The camera of a firefighting robot rises on a column out of a fixed mast, and this part is the mast's wall, 728 mm high between a foot plate and a cap. Taking the upright line through the camera head's middle as datum, with x forward, it has to enclose an actuator from x -87 to 9 and the column's guides up to x 86 and 42 mm to each side, stay clear of screw heads that begin 88.7 mm to each side, and leave the rear open over its full height for a door. A 3 g jolt on the raised head pushes with 470 N, 1.27 m above the foot; there is hose spray and heat, and 100 are built a year.

Actuator and guides are fitted from behind, so I fold the wall from one sheet as a channel that is open at the rear. It is 203 mm deep and 166 wide, which leaves 5.7 mm to the screw heads beside it. Four bends of 45 degrees make the two front corners, each chamfered by 37 mm. One laser cut and four bends suit a hundred a year, and there is no long seam to weld.

The jolt bends the foot of the mast with 470 N × 1.27 m = 600 N m. The channel's section modulus is about 97,000 mm3 sideways, but only 54,500 mm3 fore and aft, at its open rear edges. So the stress is 6 MPa from a sideways jolt and 11 MPa from one fore and aft, both far below the 235 MPa at which S235 yields. I still use 3 mm S235: it stands knocks from debris, and welds to foot and cap without much distortion. An open channel twists easily, so it relies on cap, foot and the screwed door. A 10 mm vent sits high in one side.

The part in build123d (millimetres):

```python
"""Mast sleeve."""

from math import radians, sin, sqrt, tan
from build123d import *

MAST_H = 735
MAST_HALF = 83
MAST_REAR = -113
MAST_FRONT = 90
MAST_CHAMFER = 37
MAST_T = 3
FOOT_T = 4
CUT = Mode.SUBTRACT


def outline(*corners):
    """A face through corners (x, y) or (x, y, r); r rounds the corner, -r chamfers it."""
    edges, ends = [], []
    for k, corner in enumerate(corners):
        here, r = Vector(corner[:2]), corner[2] if len(corner) > 2 else 0
        back, on = ((Vector(corners[j % len(corners)][:2]) - here).normalized() for j in (k - 1, k + 1))
        half = radians(back.get_angle(on)) / 2
        leg = r / tan(half) if r > 0 else -r
        ends.append((here + back * leg, here + on * leg))
        if r > 0:
            edges.append(Edge.make_three_point_arc(ends[-1][0], here + (back + on).normalized() * (r / sin(half) - r), ends[-1][1]))
        elif r < 0:
            edges.append(Edge.make_line(*ends[-1]))
    edges += [Edge.make_line(a[1], b[0]) for a, b in zip(ends, ends[1:] + ends[:1]) if (a[1] - b[0]).length > 1e-6]
    face = Face(Wire(edges))
    return face if face.normal_at().Z > 0 else -face


def strip(points, t, r):
    """The section of a folded sheet: t thick to the left of the line through points, with bends of inside radius r."""
    p = [Vector(q) for q in points]
    normals = [Vector(0, 0, 1).cross(b - a).normalized() for a, b in zip(p, p[1:])]
    near, far = [], []
    for q, a, b in zip(p, normals[:1] + normals, normals + normals[-1:]):
        turn, off = a.cross(b).Z, q + (a + b) * (t / (1 + a.dot(b)))
        radii = (0, 0) if abs(turn) < 1e-9 else (r + t, r) if turn > 0 else (r, r + t)
        near.append((q.X, q.Y, radii[0]))
        far.append((off.X, off.Y, radii[1]))
    return outline(*near, *far[::-1])


def rod(d, start, end, mode=Mode.ADD):
    """A round bar, or with CUT a hole, between two points."""
    way = Vector(end) - Vector(start)
    add(Solid.make_cylinder(d / 2, way.length, Plane(start, z_dir=way)), mode=mode)


def mast_plan(inset=0, rear=MAST_REAR):
    half, front, corner = MAST_HALF - inset, MAST_FRONT - inset, MAST_CHAMFER - inset * (2 - sqrt(2))
    return [(rear, -half), (front - corner, -half), (front, corner - half), (front, half - corner), (front - corner, half), (rear, half)]


with BuildPart() as sleeve:
    extrude(Pos(0, 0, FOOT_T) * strip(mast_plan(), MAST_T, MAST_T), MAST_H - MAST_T - FOOT_T, dir=(0, 0, 1))
    rod(10, (-9, -MAST_HALF, 596), (-9, 0, 596), CUT)  # vent

result = sleeve.part
```
